An operator of a gear grinder feeds the wheel into mesh with an electronic handwheel: it only turns an encoder. This shaft links the two through the front of a cast iron box.

- Datum: the box's outer face. The front is 20 mm thick with a 20 mm bore; inside, the bore widens to 28 mm over the last 4 mm.
- The encoder is mounted on the front's inner face. Its clamping hub has a 12 mm bore and is 46 mm long.
- Outside sit a dial, up to 38 mm, and the handwheel's hub, up to 70 mm. Both have 14 mm square holes.
- A washer and an M6 screw, which enters 16 mm beyond the washer, close the stack.
- The dial must not rub on the box, and the shaft must not pull out.
- Someone may lean on the wheel's rim with 200 N, 86 mm out.
- 60 a year.

Turning the encoder takes next to no torque, so leaning on the wheel sets the strength. At the root of the square it gives, across the corners, 200 × 86 / (13.95³ / 8.5) = 54 MPa, easy for C45. I turn the shaft from bar in two chuckings and mill the square.

From inside to outside it has four steps. A 12 mm end fills the encoder's hub. A 26 mm collar, 3.7 mm thick, sits in the widened bore and stops the shaft from being pulled out; the shaft therefore goes in from inside. A 19.95 mm journal turns in the iron. Then comes a 13.95 mm square, which drives dial and handwheel without keys.

The journal ends 0.3 mm outside the box, and the dial seats on that shoulder, so it turns clear. The square ends 0.5 mm short of the handwheel's hub. The screw then clamps the hub, not the shaft's end. Its M6 hole is 19.5 mm deep.

CAD program (FreeCAD, mm):

```python
"""Feed shaft."""

import FreeCAD as App
import Part
from FreeCAD import Vector

RUN = 0.05
HANDWHEEL_SQUARE, HANDWHEEL_SHAFT, HANDWHEEL_HUB_L = 14, 20, 32
FEED_BOX_FRONT = 20
DIAL_Z = (5, 38)
FEED_ENCODER_LENGTH, FEED_ENCODER_BORE, FEED_COLLAR = 46, 12, (26, 4)


def stepped(start, *steps):
    """A shaft along z from start; each step is (diameter, z where it ends)."""
    cylinders = []
    for d, end in steps:
        cylinders.append(Part.makeCylinder(d / 2, end - start, Vector(0, 0, start)))
        start = end
    return cylinders[0].multiFuse(cylinders[1:])


def square_end(start, end):
    """The square on a shaft that drives a handwheel, with the thread for its screw."""
    side = HANDWHEEL_SQUARE - RUN
    square = Part.makeBox(side, side, end - 0.5 - start, Vector(-side / 2, -side / 2, start))
    return square.cut(Part.makeCylinder(6 / 2, 20, Vector(0, 0, end - 20)))


shaft = stepped(
    -FEED_BOX_FRONT - FEED_ENCODER_LENGTH,
    (FEED_ENCODER_BORE, 0.3 - FEED_BOX_FRONT),
    (FEED_COLLAR[0], FEED_COLLAR[1] - FEED_BOX_FRONT),
    (HANDWHEEL_SHAFT - RUN, 0.3),
)
shaft = shaft.fuse(square_end(0.3, DIAL_Z[1] + HANDWHEEL_HUB_L)).removeSplitter()

result = shaft
Part.show(result)
```
